This is the front half of the round wall on a delivery robot's base: outside radius 265 mm, with a 0.5 mm gap to the rear half at each seam. Heights are from the floor.

- Floor plate inside: radius 263.7, from 35 to 38.
- Steel ring on top: underside at 237. Four steel lugs join the inside at 225.
- M4 seam screws: height 52, 11 mm from each seam.
- Round port cups, 52 mm across, centred on both seams at 205.
- Light strip, 16 mm high, behind the wall at 86; it should shine out nearly all round, through plastic light bands 9.6 mm high and 1.5 mm thick, which are glued to its face and fill their openings in the wall.
- Camera in the middle at 135: three 8 mm lenses, 25 mm apart, their front at radius 257, with a view of 87 × 58 degrees.
- Rubber safety edge, 12 mm high, stuck on from 35 up; its 3 mm lead enters in the middle at 43.

Hands touch it and it gets knocked at walking pace. 300 a year, without costly tooling.

At 300 a year a mould for a half shell this size is hard to repay, so the wall is one laser-cut sheet, rolled. I take 1 mm DC01: it rolls cleanly and welds to the ring and lugs.

The wall starts at 35 mm, level with the underside of the floor plate. Knocks on the rubber edge then push the skin on to the plate's rim, only 0.3 mm behind it.

The light shows through two slots 10 mm high. They would cut the wall in two, so a 10 mm bridge stays in the middle and almost 4 mm at each end.

The camera window is 80 × 20 mm. Seen from the lenses, 8 mm behind the outer skin, the view needs about 73 × 17 mm.

Each seam edge has half of a 53 mm port hole, 0.5 mm clear of the cup all round. Screw holes are 4.5 mm, and the lead's hole is 5.5 mm. The camera window and the outline, except the welded top edge, are broken 0.2 mm for hands.

The part in FreeCAD (millimetres):

```python
"""Bumper wall."""

import math
import FreeCAD as App
import Part
from FreeCAD import Vector

SKIN = 1
CLEAR = {3: 3.4, 4: 4.5, 5: 5.5, 6: 6.6, 8: 9, 10: 10.5}  # clearance holes
SKIN_EDGE = 0.2
WIDTH = 530
DRUM_Z, DRUM_TOP = 35, 238
DRUM_R = WIDTH / 2
DRUM_IN = DRUM_R - SKIN
SEAM = 0.5
LIGHT_Z = 86
LIGHT_H = 10
LIGHT_BRIDGE = 10
LIGHT_END = 4
HATCH_R = 6
PORT_Z = 205
PORT_D = 52
SEAM_SCREW_Z = 52
SEAM_SCREW_OFF = 11
BUMPER_LEAD_Z = 43
GROMMET_D = 28
CAMERA_Z = 135
CAMERA_WINDOW = (80, 20)


def arc(length):
    """The angle that a length covers on the drum."""
    return math.degrees(length / DRUM_R)


SEAM_ANGLES = (arc(SEAM_SCREW_OFF) - 90, 90 - arc(SEAM_SCREW_OFF))


def curved(r0, r1, a0, a1, z0, z1, corner=0):
    """A piece of a ring about the drum's axis, from angle a0 to a1."""
    profile = Part.Face(Part.makePolygon([
        Vector(r0, 0, z0), Vector(r1, 0, z0), Vector(r1, 0, z1), Vector(r0, 0, z1), Vector(r0, 0, z0),
    ]))
    patch = profile.revolve(Vector(0, 0, 0), Vector(0, 0, 1), a1 - a0)
    if corner:
        radial = [e for e in patch.Edges if isinstance(e.Curve, Part.Line) and abs(e.Length - (r1 - r0)) < 1e-6]
        patch = patch.makeFillet(corner, radial)
    return patch.rotated(Vector(0, 0, 0), Vector(0, 0, 1), a0 - 90)


def drill(angle, z, d, depth=20):
    """A cylinder for a hole through the drum's skin."""
    a = math.radians(angle)
    out = Vector(math.sin(a), -math.cos(a), 0)
    return Part.makeCylinder(d / 2, depth, out * (DRUM_R - depth / 2) + Vector(0, 0, z), out)


def cut_edges(part):
    """The outline and the openings of a flat or rolled sheet, on both faces; screw holes and the like are left out."""
    skins = sorted(part.Faces, key=lambda f: f.Area)[-2:]
    return [e for skin in skins for wire in skin.Wires if wire.Length > math.pi * GROMMET_D for e in wire.Edges]


LIGHT_SLOT = (arc(LIGHT_BRIDGE / 2), 90 - arc(LIGHT_END))


def drum_wall():
    """Half of the wall, with the slots of the light band and half of each side port."""
    end = 90 - arc(SEAM / 2)
    wall = curved(DRUM_IN, DRUM_R, -end, end, DRUM_Z, DRUM_TOP - SKIN)
    for a0, a1 in (LIGHT_SLOT, (-LIGHT_SLOT[1], -LIGHT_SLOT[0])):
        wall = wall.cut(curved(DRUM_IN - 1, DRUM_R + 1, a0, a1, LIGHT_Z - LIGHT_H / 2, LIGHT_Z + LIGHT_H / 2, 1))
    wall = wall.cut(Part.makeCylinder((PORT_D + 1) / 2, WIDTH + 20, Vector(-DRUM_R - 10, 0, PORT_Z), Vector(1, 0, 0)))
    for a in SEAM_ANGLES:
        wall = wall.cut(drill(a, SEAM_SCREW_Z, CLEAR[4]))
    return wall


def wall_edges(wall):
    """Outline and opening of a wall, without the slots, which the light band fills, and the top, which is welded to the ring."""
    return [
        e for e in cut_edges(wall)
        if abs(e.CenterOfMass.z - LIGHT_Z) > LIGHT_H and e.CenterOfMass.z < DRUM_TOP - 2 * SKIN
    ]


wall = drum_wall()
wall = wall.cut(drill(0, BUMPER_LEAD_Z, CLEAR[5]))  # for the bumper's lead
a, h = arc(CAMERA_WINDOW[0] / 2), CAMERA_WINDOW[1] / 2
wall = wall.cut(curved(DRUM_IN - 1, DRUM_R + 1, -a, a, CAMERA_Z - h, CAMERA_Z + h, HATCH_R))  # for the depth camera
wall = wall.makeChamfer(SKIN_EDGE, wall_edges(wall))

result = wall
Part.show(result)
```
